The kiosk's steel floor tray catches leaks. Water can't stand deeper than 8 mm on it, because it then runs out over the door sills. Two rectangular dams are welded to the tray. One keeps that water out of a field of air slots, and the other holds a pump leak round its 12 mm tall sensor.

Measured from each dam's centre, the slots reach 226 mm left and right and 116 front and back. The pumps' feet reach 230 left, 242 right and 105 front and back. An ice machine stands 255 to the right of the pump dam's centre, and a canister 145 behind it. One size should serve both dams.

We build 100 kiosks a year. The dams get wet and are wiped by hand.

Two identical L-shaped pieces, one turned half round, close a rectangle. That leaves one drawing, and two bends and two corner welds per dam. I cut a strip from 2 mm DC01 and bend it once, to 4 mm outside radius. It is welded down and coated with the cabinet. Cut sheet would leave the top edges and the two welded corners sharp, and a wiping hand meets them. So I break them by 0.3 mm before coating, the top on both sides of the sheet.

The outside is 490 x 270. That stays 10 mm off the ice machine and the canister. The inside, 486 x 266, clears the slots by 17 mm all round and the nearest pump foot by 1 mm, so the pieces have to be set in a jig before welding. The long leg stops 2 mm short of the full length, so that its end butts against the inner face of the other piece's short leg.

The height is 15 mm: 7 above the deepest water on the tray, and 3 above the sensor.

CAD program (CadQuery, mm):

```python
"""Tray rim."""

import cadquery as cq

SKIN_T = 2
RIM = (490, 270, 15)
EDGE_BREAK = 0.3  # where a wiping hand meets the sheet


def half_frame(width, height, t, length):
    """Two sides of a rectangle; the same piece, turned half round, shuts it."""
    x, y = width / 2, height / 2
    p = (
        cq.Workplane("XY")
        .moveTo(t - x, -y)
        .lineTo(x - 2 * t, -y)
        .tangentArcPoint((x, 2 * t - y), relative=False)
        .lineTo(x, y)
        .lineTo(x - t, y)
        .lineTo(x - t, 2 * t - y)
        .tangentArcPoint((x - 2 * t, t - y), relative=False)
        .lineTo(t - x, t - y)
        .close()
        .extrude(length)
    )

    def top(e):
        # the long leg's end is welded, and stays square
        return e.Center().z > length - 0.01 and e.Center().x > t - x + 0.01

    def corner(e):
        # outer edge of the welded corner
        return e.Center().x > x - 0.01 and e.Center().y > y - 0.01

    return p.edges().filter(lambda e: top(e) or corner(e)).chamfer(EDGE_BREAK)


result = half_frame(*RIM[:2], SKIN_T, RIM[2])
```
